Two of these close a hub-motor wheel, one a side, and carry it on its bearings: 20,000 a year from one design. z is measured from the wheel's middle outward.

- Rotor ring: face at z 25.5, bore 86, six M4 holes on a 94 circle, the first at 0°; screw heads 7 across. A 0.5 mm chamfer at the bore's mouth takes a bead of silicone sealant.
- In that bore: magnets up to z 19, and on one side their stop, which slopes from 84 across at z 19.5 out to the bore at z 21.7.
- Bearing: 35 x 10, inboard face at z 29.5. Its outer ring turns with the cover under 735 N, at worst 1,280 N.
- Seal: 25 across, z 42 to 46, on a 17 mm shaft.
- Fork plate, standing still: z 49.5.
- Encoder ring, on one side only: bore 40.08, 60 across, its back at z 32.4. It must run true with the bearing.
- Windings and board, standing still: within 80 across up to z 24, and within 76 across from there up to z 28.6.

Keep the magnets' flux out of it. The wheel is to meet IP54 and its covers may reach 70 °C.

The cover must be non-magnetic, light and thin, with a few accurate seats. Die-cast A380 gives the shell, and turning gives the seats. Every cover has the encoder seat, so one die serves both sides.

A spigot of 85.92 mm slips into the ring and centres the wheel. The bearing bore is 34.975 mm, 0.025 tight, because a loose outer ring would creep under a load that runs round it. The seal's seat lies behind it, closed by a lip at the nose. Both parts go in from inside, so the two bores and the 40 mm encoder seat can be turned in one chucking.

The dome's wall is 2.5 mm at the crown and 2.3 to 2.6 mm down the side. Six outer ribs, 5.5 mm wide, stand midway between the screws, clear of their heads; twelve thin ribs stiffen the inside. All have draft along the die's pull.

The nose ends at z 47.5, 2 mm from the fork, and its 18 mm hole clears the shaft by 0.5 mm all round.

The model, in CadQuery:

```python
"""Cover."""

import math

import cadquery as cq

TYRE_W = 51
RING_BORE = 86  # H7, for magnets and cover spigots
LEAD_IN = 0.5
FLANGE_D, FLANGE_T = 104, 3.5
FLANGE_IN = TYRE_W / 2
FLANGE_OUT = FLANGE_IN + FLANGE_T
SCREWS = 6
SCREW_PCD = 94
SCREW_HOLE = 4.5
DOME_ROOT_D, DOME_TOP_D = 83.5, 74.5
DOME_EDGE_Z, DOME_CROWN_Z = 39.7, 40
RIB_W, RIB_H = 5.5, 1
BOSS_D, BOSS_Z = 41, 42.5
NOSE_ROOT_D, NOSE_D, NOSE_Z = 34.5, 28, 47.5
CAST_STOCK = 0.4
WALL = 2.5
SPIGOT_D, SPIGOT_BORE, SPIGOT_Z = RING_BORE - 0.08, 82, 21.5  # a slip fit
INNER_RIBS, INNER_RIB_W, INNER_RIB_Z = 12, 1.8, 35.8
HUB_SEAT_D, HUB_SEAT_Z = 40, 32.4  # for the encoder ring
RELIEF_D, RELIEF_H = 31, 0.5  # clears the bearing's inner ring
NOSE_BORE = 18
BEARING_D = 35
BEARING_W = 10
BEARING_Z, BEARING_PRESS = 29.5, 0.025
SEAL_D, SEAL_W, SEAL_Z = 25, 4, 42


def half_section(points, rounds=()):
    """A profile of (radius, z) points to revolve about Z; rounds: (index of a point, radius)."""
    profile = cq.Sketch().polygon([*points, points[0]])
    for index, radius in rounds:
        corner = cq.selectors.NearestToPointSelector((*points[index], 0))
        profile = profile.reset().vertices(corner).fillet(radius)
    return profile.reset()


def dome_radius(z):
    """The dome's outside at a height."""
    return DOME_ROOT_D / 2 - (DOME_ROOT_D - DOME_TOP_D) / 2 * (z - FLANGE_OUT) / (DOME_EDGE_Z - FLANGE_OUT)


def cover_flange():
    """The turned flange, from the spigot's end round to the root of the ribs."""
    spigot, rim = SPIGOT_D / 2, FLANGE_D / 2
    return [(spigot - LEAD_IN, SPIGOT_Z), (spigot, SPIGOT_Z + LEAD_IN), (spigot, FLANGE_IN), (rim, FLANGE_IN),
            (rim, FLANGE_OUT - LEAD_IN), (rim - LEAD_IN, FLANGE_OUT), (DOME_ROOT_D / 2 + RIB_H, FLANGE_OUT)]


def cover_nose():
    return [(NOSE_ROOT_D / 2, BOSS_Z), (NOSE_D / 2, NOSE_Z), (NOSE_BORE / 2, NOSE_Z)]


def cover_bore():
    """Bearing seat, relief, seal seat and the shaft's hole, from the inside outward."""
    seat, floor, seal = (BEARING_D - BEARING_PRESS) / 2, BEARING_Z + BEARING_W, SEAL_D / 2
    return [(seat + LEAD_IN, BEARING_Z), (seat, BEARING_Z + LEAD_IN), (seat, floor), (RELIEF_D / 2, floor), (RELIEF_D / 2, floor + RELIEF_H),
            (seal + LEAD_IN, floor + RELIEF_H), (seal, floor + RELIEF_H + 2 * LEAD_IN), (seal, SEAL_Z + SEAL_W), (NOSE_BORE / 2, SEAL_Z + SEAL_W)]


def cover_hub_seat():
    seat = HUB_SEAT_D / 2
    return [(BOSS_D / 2 + 0.2, HUB_SEAT_Z), (seat, HUB_SEAT_Z), (seat, BEARING_Z + LEAD_IN), (seat - LEAD_IN, BEARING_Z)]


land, rib_top = FLANGE_OUT + CAST_STOCK, DOME_EDGE_Z + RIB_H
outside = [(dome_radius(land) + RIB_H, land), (dome_radius(land), land), (DOME_TOP_D / 2, DOME_EDGE_Z),
           (BOSS_D / 2 + 0.1, DOME_CROWN_Z), (BOSS_D / 2, BOSS_Z)]
ceiling = [(SPIGOT_BORE / 2, SPIGOT_Z), (SPIGOT_BORE / 2 - 0.3, FLANGE_IN - 1), (dome_radius(DOME_EDGE_Z - WALL) - WALL, DOME_EDGE_Z - WALL),
           (BOSS_D / 2 + 0.4, DOME_CROWN_Z - WALL)]
section = cover_flange() + outside + cover_nose() + cover_bore()[::-1] + cover_hub_seat()[::-1] + ceiling[::-1]
rounds = [(section.index(p), r) for p, r in ((outside[1], 0.6), (outside[2], 1.2), (outside[3], 0.5), (outside[4], 0.5),
                                             (ceiling[1], 3), (ceiling[2], 1.5), (ceiling[3], 1))]
over_ribs = [(DOME_ROOT_D / 2 + RIB_H, FLANGE_OUT), (dome_radius(rib_top) + RIB_H, rib_top), (BOSS_D / 2 - 0.5, DOME_CROWN_Z + RIB_H),
             (BOSS_D / 2 - 0.5, DOME_CROWN_Z - 1), (DOME_TOP_D / 2 - 1, DOME_EDGE_Z - 1), (DOME_ROOT_D / 2 - 1, FLANGE_OUT)]

outer_rib_h = BOSS_Z - FLANGE_OUT + 1
outer_rib = (
    cq.Workplane("YZ", origin=(0, 0, FLANGE_OUT - 1 + outer_rib_h / 2))
    .placeSketch(cq.Sketch().trapezoid(RIB_W + 0.4, outer_rib_h, 90 - 1.5))
    .extrude(FLANGE_D / 2)
    .intersect(cq.Workplane("XZ").placeSketch(half_section(over_ribs, [(1, 1)])).revolve(360, (0, 0, 0), (0, 1, 0)))
)

inner_rib_h = DOME_EDGE_Z - 1 - INNER_RIB_Z
inner_rib_tip_w = INNER_RIB_W - 2 * inner_rib_h * math.tan(math.radians(6))
inner_rib = (
    cq.Workplane("YZ", origin=(BOSS_D / 2 - 0.5, 0, INNER_RIB_Z + inner_rib_h / 2))
    .placeSketch(cq.Sketch().trapezoid(inner_rib_tip_w, inner_rib_h, 90 + 6))
    .extrude((DOME_TOP_D - BOSS_D) / 2)
)

screw_holes = (
    cq.Workplane("XY", origin=(0, 0, FLANGE_OUT))
    .polarArray(SCREW_PCD / 2, 0, 360, SCREWS)
    .circle(SCREW_HOLE / 2)
    .extrude(-FLANGE_T)
)

cover = cq.Workplane("XZ").placeSketch(half_section(section, rounds)).revolve(360, (0, 0, 0), (0, 1, 0))
for i in range(SCREWS):
    cover = cover.union(outer_rib.rotate((0, 0, 0), (0, 0, 1), (i + 0.5) * 360 / SCREWS))
for i in range(INNER_RIBS):
    cover = cover.union(inner_rib.rotate((0, 0, 0), (0, 0, 1), i * 360 / INNER_RIBS))
cover = cover.cut(screw_holes)

result = cover
```
